- Lies on a chiller's steel deck, under tank and pump, and catches leaks and condensate. Electronics lie in front of it, a compressor below.
- Datum: x from the centreline (right positive), y back from the cabinet's front, z up from the deck.
- Feet held 9 mm above the deck, by M4 screws into or through it: tank at x ±117, y 225, 310 and 358; pump at x -80 and -52, y 118 and 184; splash wall at x ±104, y 110.
- The splash wall drips at y 99.
- The tank's underside is at z 13, with 10 mm of foam below it. Foam on the tank's back covers x ±99 from z 3 up, and reaches y 376.
- Pipes pass through deck holes: 28 mm at x -112, y 176, and 36 mm at x 112, y 167.
- A drain hose of 8 mm bore starts in a 15 mm hole at x 102, y 283.
- Room: 278 mm wide, back to y 377.5.
- Coolant: up to 3.8 L, down to -10 °C, pumped at 2.5 L/min.
- 2,000 a year.

Twelve screws and two pipe openings pierce this tray, and none may leak. Each screw therefore runs through a boss 9 mm high, and each opening has a collar 15 mm high. A sheet-metal tray would need all of these welded on, so I mould it in one piece. The glass fibre in PP-GF30 limits creep under the clamped bosses.

The rim is 15 mm high, but on both sides it drops to 5 mm from y 105 to 360. A flood leaves there, away from the electronics: no foam stands on these stretches, and the gap to the cabinet is 1.5 mm on each side. They start beside the pump, because the tank's foam fills the tray's middle from y 201 back and leaves ways only about 35 mm wide in all past the collars. Through these alone, the pump's 2.5 L/min would stand about 11 mm above the deck, past the screw holes. With 96 mm of low rim ahead of the collars as well, it stays below 8 mm, 1 mm under the screw holes, even if the drain is blocked. At that height the rim ahead of the collars passes 1.7 x 0.096 x 0.003^1.5 m³/s, or 1.6 L/min, and the ways past them 1.7 x 0.035 x 0.005^1.5 m³/s, or 1.3 L/min. The left side alone would pass only 2.3 L/min before the water reached the screw holes. The rear rim can't serve instead: the foam on the tank's back presses on it, and only 0.5 mm is open behind the tray. The water would rise past the screw holes, at 9 mm, and then over the collars onto the compressor. The rear rim does drop to 8 mm over a width of 180 mm, but only so that it squeezes less of the foam. 

Smaller leaks run out through a spigot that reaches 15 mm below the tray. It tapers from 9.3 to 8.8 mm, so the 8 mm hose grips it. The front edge lies at y 94, ahead of the splash wall's drip line. The floor is 3 mm thick, and the rim has 1° of draft.

CAD program (FreeCAD, mm):

```python
"""Drip tray.  Its bosses keep the tank off the deck, collars stand round the pipes, and a spigot drains it;
the rim drops on both sides, where a flood leaves, and at the rear.
The origin is on the deck under the tray's middle, 235.5 mm behind the cabinet's front"""

import FreeCAD as App
import Part
from FreeCAD import Vector
from math import radians, tan

SIDES = (-1, 1)
HALF = 140
DEPTH = 380
THIN, THICK = 1, 1.5                          # the cabinet's sheet
REAR_OUT = DEPTH - THIN
REAR_IN = REAR_OUT - THICK
WALL_Y = 99
WALL_FEET = [(s * 104, 110) for s in SIDES]
TRAY_HALF, TRAY_FRONT, TRAY_BACK, TRAY_T, TRAY_RIM, TRAY_BOSS = HALF - 2.5, WALL_Y - 5, REAR_IN - 0.5, 3, 15, 9
TRAY_Y = (TRAY_FRONT + TRAY_BACK) / 2
TRAY_DRAIN = (102, 283)
SPILL_FRONT, SPILL_BACK, SPILL_Z = 105, 360, 5      # the low stretch of both side rims, from beside the pump back
BARB_L = 18
PUMP_X = -20
PUMP_Y = 151
PUMP_FEET = [(x, y) for x in (-60, -32) for y in (-33, 33)]
CAPILLARY_BEND = 10
SUCTION_AT = (-112, 176)
DRIER_Y = 278
DRIER_L = 100
RISE_Y = DRIER_Y - DRIER_L - CAPILLARY_BEND - 1       # where capillary and hot gas pass the deck
COLLARS = [(SUCTION_AT, 28), ((112, RISE_Y), 36)]
CLEARANCE = {3: 3.4, 4: 4.5, 6: 6.6}


def rounded_rectangle(width, length, radius, z):
    """A wire round the z axis, with its corners rounded."""
    x, y = width / 2 - radius, length / 2 - radius
    centres = [(x, y), (-x, y), (-x, -y), (x, -y)]
    arcs = [Part.makeCircle(radius, Vector(cx, cy, z), Vector(0, 0, 1), 90 * i, 90 * (i + 1))
            for i, (cx, cy) in enumerate(centres)]
    edges = []
    for arc, following in zip(arcs, arcs[1:] + arcs[:1]):
        edges += [arc, Part.makeLine(arc.Vertexes[-1].Point, following.Vertexes[0].Point)]
    return Part.Wire(edges)


def drafted_block(width, length, radius, z, height, taper):
    """A rounded block that narrows upwards by taper degrees a side."""
    lean = height * tan(radians(taper))
    return Part.makeLoft([rounded_rectangle(width, length, radius, z),
                          rounded_rectangle(width - 2 * lean, length - 2 * lean, radius - lean, z + height)],
                         True, True)


size, wall = (2 * TRAY_HALF, TRAY_BACK - TRAY_FRONT), 2.4
bosses = [(s * 117, y) for s in SIDES for y in (310, 358)]
bosses += [(s * 117, 225) for s in SIDES]
bosses += [(PUMP_X + x, PUMP_Y + y) for x, y in PUMP_FEET]
bosses += WALL_FEET
rings = [(at, CLEARANCE[4], TRAY_BOSS) for at in bosses] + [(at, d, TRAY_RIM) for at, d in COLLARS]

tray = drafted_block(*size, 6, 0, TRAY_RIM, 1)
tray = tray.cut(drafted_block(*[v - 2 * wall for v in size], 6 - wall, TRAY_T, TRAY_RIM, -1))
tray = tray.cut(Part.makeBox(180, size[1], TRAY_RIM - TRAY_BOSS + 1, Vector(-90, 0, TRAY_BOSS - 1)))
tray = tray.cut(Part.makeBox(2 * TRAY_HALF + 2, SPILL_BACK - SPILL_FRONT, TRAY_RIM, Vector(-TRAY_HALF - 1, SPILL_FRONT - TRAY_Y, SPILL_Z)))

posts, bores = [], []
for (x, y), d, h in rings:
    lean = h * tan(radians(1))
    at = Vector(x, y - TRAY_Y, 0)
    posts.append(Part.makeCone(d / 2 + wall, d / 2 + wall - lean, h, at))
    bores.append(Part.makeCone(d / 2, d / 2 + lean, h, at))

drain, down = Vector(TRAY_DRAIN[0], TRAY_DRAIN[1] - TRAY_Y, TRAY_T), Vector(0, 0, -1)
posts.append(Part.makeCone(4.7, 4.4, BARB_L, drain, down))
bores.append(Part.makeCone(3.3, 3, BARB_L, drain, down))

result = tray.multiFuse(posts).cut(bores).removeSplitter()
Part.show(result)
```
